Covering the right front corner of a cleaning robot, this part houses the side brush's motor and carries a safety edge. Measure from the brush axis and the chassis plate's top. The 5 mm plate has 5.1 mm holes 53 mm inward and 28 mm forward, and 12 mm outward and 56 mm rearward. The bumper's end lies 68 mm inward and the side door starts 70 mm behind; both need a gap. A laser looks out above, so nothing may rise more than 40 mm. The self-adhesive edge, 14 mm high, runs round the outside from 23 mm inward to 43 mm behind, centred 74 mm down, with its lead entering 28 mm behind the axis. Inside, a steel plate's rim lies 80 to 84 mm down, 45.5 mm outward and 47.5 mm forward, with a 42.5 mm corner radius. This rim ends 25 mm inward, and from 5 mm behind the axis it curves away from the side round a like corner. The motor, 36 mm across and on the brush axis, reaches 23 mm above the chassis with its terminals. The body's foot curves over the pod, from about 65 mm inward and 12 mm behind to 9 mm inward and 67 mm behind, and the pod's top must run 10 mm in under it. Knocks reach 300 N from the front and 130 N from the side. Build rate: 2,000 a year.

The steel plate takes the knocks where it lies close behind the wall; beyond it, the pod bears them itself. It is injection-moulded PA6-GF30, a nylon with 30% glass fibre, 3 mm thick beside the plate and 5 mm above it.

- At the plate's height, the inner face runs about 0.6 mm outside its rim, round the same corner. A knock there bends the wall by that much and then goes into steel. But the plate doesn't back the whole wall: it ends 40 mm short of the pod's inner end, and its rim leaves the side wall 62 mm before the pod's rear end.
- The bare wall has to be both thicker and stronger than 3 mm of ABS. 300 N on its inner end would bend even a 50 mm high strip of that to 300 × 40 / (50 × 3² / 6) = 160 MPa, and ABS yields at about 40 MPa. At 5 mm the stress is 300 × 40 / (50 × 5² / 6) = 58 MPa, still too much for ABS; PA6-GF30 breaks at about 110 MPa once it has taken up moisture from the air. 130 N on the side wall's rear end gives 130 × 62 / (50 × 5² / 6) = 39 MPa. The 5 mm run all round, because the wall in front of the plate must hold the bare end like a lever. They start 2 mm above the plate, so the pod still goes on from above.
- The outside corner has a 45 mm radius and smooth faces, so the adhesive edge can follow it without a kink.
- The top is 32 mm above the chassis, below the laser's view, with a 15 mm chamfer.
- Two bosses stand on the chassis over its holes. They are cored 3.3 mm for 4.2 mm screws driven from below, so none shows. A 1.8 mm rib ties each to the nearest outer wall.
- A slot in the lower rim lets the safety edge's lead in.
- The outer walls have draft upward, so the mould opens in one line without slides.

The model, in CadQuery:

```python
"""Pod right, drawn as the left one and then mirrored.

The origin lies on the floor under the robot's middle; the robot faces -y, and its right side is -x.
The brush axis stands at x = -243, y = -318, and the chassis plate's top lies at z = 164.
"""

import math
import cadquery as cq

WALL = 3
WIDEST_Y = 30
BODY_ROWS = [
    (120, 120, 292, -346, 388, 2.8),
    (210, 220, 289, -344, 384, 2.8),
    (305, 335, 284, -338, 378, 2.8),
    (400, 480, 275, -327, 370, 2.7),
    (460, 590, 267, -314, 365, 2.65),
    (485, 636, 263, -309, 362, 2.6),
    (515, 672, 246, -302, 346, 2.6),
    (545, 702, 241, -295, 342, 2.55),
    (615, 775, 231, -277, 336, 2.5),
    (715, 880, 214, -246, 324, 2.4),
]
BUMPER_HALF = 175
POD_OUT_X, POD_FRONT_Y, POD_BACK_Y, POD_CORNER, POD_FOOT, POD_TOP, POD_CHAMFER = 291, -368, -250, 45, 78, 196, 15
POD_WALL, POD_STEP = 5, 86  # the wall's thickness above the steel plate, and the height where it starts; in PA6-GF30 it bears a knock beyond the plate
GUARD_Z = 90
GUARD_LEAD_Y = -290
CHASSIS_TOP = 164
POD_SEATS = [(190, -346, CHASSIS_TOP), (255, -262, CHASSIS_TOP)]
BOSS_D = 8.5
PILOT_D = 3.3
RIB_T = 1.8


def sin(angle):
    return math.sin(math.radians(angle))


def cos(angle):
    return math.cos(math.radians(angle))


def tan(angle):
    return math.tan(math.radians(angle))


def oval(half, front, rear, fullness):
    """The points of one section of the body: a full oval."""
    points = []
    for angle in range(0, 360, 10):
        reach = (abs(sin(angle)) ** fullness + abs(cos(angle)) ** fullness) ** (-1 / fullness)
        y = WIDEST_Y + reach * cos(angle) * (rear - WIDEST_Y if cos(angle) > 0 else WIDEST_Y - front)
        points.append((half * reach * sin(angle), y))
    return points


def flared(low, high, start, end, angle):
    """An upright block between two corners of the plan, with draft: it grows toward the end."""
    (x0, y0), (x1, y1) = low, high
    width, depth = abs(x1 - x0), abs(y1 - y0)
    growth = 2 * (end - start) * tan(angle)
    return (
        cq.Workplane("XY", origin=((x0 + x1) / 2, (y0 + y1) / 2, start))
        .rect(width, depth)
        .workplane(offset=end - start)
        .rect(width + growth, depth + growth)
        .loft(ruled=True)
    )


def taper(point, d, length, angle=1):
    """A drafted boss, well or cored hole, d across at the point."""
    return cq.Workplane(obj=cq.Solid.makeCone(d / 2, d / 2 + length * tan(angle), length, cq.Vector(*point), cq.Vector(0, 0, 1)))


def screw_boss(seat, length=45, d=BOSS_D, hole=PILOT_D):
    """A boss that grows from its seat into the wall, and is cored down to it."""
    return taper(seat, d, length, 0.5).cut(taper(seat, hole, length, -0.5))


def rib(seat, way):
    """A drafted rib from a boss along x or y, from its foot up into the wall."""
    x, y, z = seat
    across = (abs(way[1]) * RIB_T / 2, abs(way[0]) * RIB_T / 2)
    start = (x + way[0] * 3, y + way[1] * 3)
    end = (x + way[0] * 50, y + way[1] * 50)
    low = (min(start[0], end[0]) - across[0], min(start[1], end[1]) - across[1])
    high = (max(start[0], end[0]) + across[0], max(start[1], end[1]) + across[1])
    return flared(low, high, z + 2, z + 62, 0.55)


def foot_print(depth):
    """An upright prism on the outline of the robot's body above the pod, drawn in by the depth: so far the pod's top runs in under the body."""
    half, front, rear, fullness = BODY_ROWS[1][2:]
    points = oval(half - depth, front + depth, rear - depth, fullness)
    return (
        cq.Workplane("XY", origin=(0, 0, -10))
        .spline(points, periodic=True, parameters=list(range(37)), makeWire=True)
        .extrude(310)
    )


def pod_plan(by=0):
    corners = [
        (120, POD_FRONT_Y),
        (POD_OUT_X, POD_FRONT_Y),
        (POD_OUT_X, POD_BACK_Y - 32),
        (POD_OUT_X - 40, POD_BACK_Y + 55),
        (120, POD_BACK_Y + 55),
    ]
    sketch = (
        cq.Sketch()
        .polygon([*corners, corners[0]])
        .vertices(cq.selectors.NearestToPointSelector((*corners[1], 0)))
        .fillet(POD_CORNER)
        .reset()
        .vertices(cq.selectors.NearestToPointSelector((*corners[2], 0)))
        .fillet(40)
        .reset()
    )
    wire = sketch.faces().val().outerWire()
    return wire.offset2D(by, "intersection")[0] if by else wire


def pod_form(depth=0):
    rows = [(POD_FOOT - 40, 1.6 - depth), (POD_TOP - POD_CHAMFER - depth * 0.4, -depth), (POD_TOP - depth, -POD_CHAMFER - depth * 0.4)]
    wires = [pod_plan(by).moved(cq.Location(cq.Vector(0, 0, z))) for z, by in rows]
    return cq.Workplane(obj=cq.Solid.makeLoft(wires, True))


def pod_room():
    plan = pod_plan().moved(cq.Location(cq.Vector(0, 0, POD_STEP)))
    block = cq.Workplane(obj=cq.Solid.extrudeLinear(plan, [], cq.Vector(0, 0, POD_TOP - POD_STEP)))
    room = pod_form(WALL).cut(block.cut(pod_form(POD_WALL)))  # the thicker wall
    for seat in POD_SEATS:
        room = room.cut(screw_boss(seat))
    for seat, way in zip(POD_SEATS, ((0, -1), (1, 0))):
        room = room.cut(rib(seat, way))
    return room


def pod_wall():
    # the guard's lead
    lead = (
        cq.Workplane("YZ", origin=(POD_OUT_X - 10, GUARD_LEAD_Y, 0))
        .polyline([(2.5, POD_FOOT - 1), (2, GUARD_Z + 2), (-2, GUARD_Z + 2), (-2.5, POD_FOOT - 1)])
        .close()
        .extrude(20)
        .edges("|X and >Z")
        .fillet(1.9)
    )
    return (
        flared((BUMPER_HALF + 3, -400), (320, POD_BACK_Y - 1), POD_FOOT, 220, 0.7)
        .cut(foot_print(10))
        .cut(pod_room())
        .cut(lead)
    )


def make_pod_left():
    """A cover: its wall with all that stands inside it, cut to its outer form."""
    return pod_wall().intersect(pod_form())


piece = make_pod_left()

result = piece.mirror("YZ")
```
